A drill chuck's plastic lock ring must click into two positions, 30° apart, and stay there under hammer blows. This spring provides the click. Radii are from the chuck's axis.

- Mounting: two 2 mm pins at 15.25 mm radius, 60° apart, stand 2.8 mm out of the sleeve's rear face. A cover lies 0.7 mm beyond their ends.
- Lock ring: its bore, 17.9 mm radius, surrounds the pins. It has two seats, 1.5 mm in radius and 0.4 mm deep. One or the other lies midway between the pins.
- The spring goes in after the lock ring and before the cover, from the rear, by hand, with no screws.
- Turning the ring should take 0.1 to 0.5 Nm.
- Gloved use, dust, -10 to 60 °C.
- Yearly need: 20,000.

Two pins and a bore leave room for a leaf that spans the pins and pushes outward in the middle. I bend it from spring steel strip, 2.8 x 0.25 mm. The width equals the pins' height, so the cover keeps the spring on them.

The leaf lies against the outer side of both pins, and its ends turn in round them as short hooks. It then needs no fastening and cannot slide round with the ring.

In the middle a hump rises at 60° to a rounded top that reaches 18.3 mm radius, the bottom of a seat. To leave the seat it must give 0.4 mm, and the round top lets it ride out either way.

Bends have a 1 mm inner radius, four thicknesses, so the hard strip does not crack. The hump is bent 8° further than it sits, which keeps it pressed into the seat. The turning torque has to be measured.

CAD program (CadQuery, mm):

```python
"""Detent spring."""

from math import cos, radians, sin, tan
import cadquery as cq

PIN_D = 2
PIN_R = 15.25
PIN_SPREAD = 60
LOCK_BORE = 35.8
DETENT_SEAT_DEPTH = 0.4
DETENT_T = 0.25
DETENT_W = 2.8
DETENT_R = (PIN_D + DETENT_T) / 2
DETENT_HOOK, DETENT_HUMP_ANGLE = 0.5, 60


def polar(r, angle):
    return r * cos(radians(angle)), r * sin(radians(angle))


def detent_corners():
    """Centre line of the detent spring about the chuck's axis; the hump points along x."""
    x, y = polar(PIN_R, PIN_SPREAD / 2)
    slant = radians(DETENT_HUMP_ANGLE)
    apex = LOCK_BORE / 2 + DETENT_SEAT_DEPTH - DETENT_T / 2 - DETENT_R + DETENT_R / cos(slant)
    side = [(x - DETENT_HOOK, y + DETENT_R), (x + DETENT_R, y + DETENT_R), (x + DETENT_R, (apex - x - DETENT_R) / tan(slant))]
    return [cq.Vector(p) for p in (*side, (apex, 0), *[(u, -v) for u, v in side[::-1]])]


corners = detent_corners()
width = DETENT_W
thickness = DETENT_T

path = cq.Wire.makePolygon(corners).fillet((PIN_D + thickness) / 2)

result = (
    cq.Workplane("YZ", origin=corners[0].toTuple())
    .center(0, width / 2)
    .rect(thickness, width)
    .sweep(path)
)
```
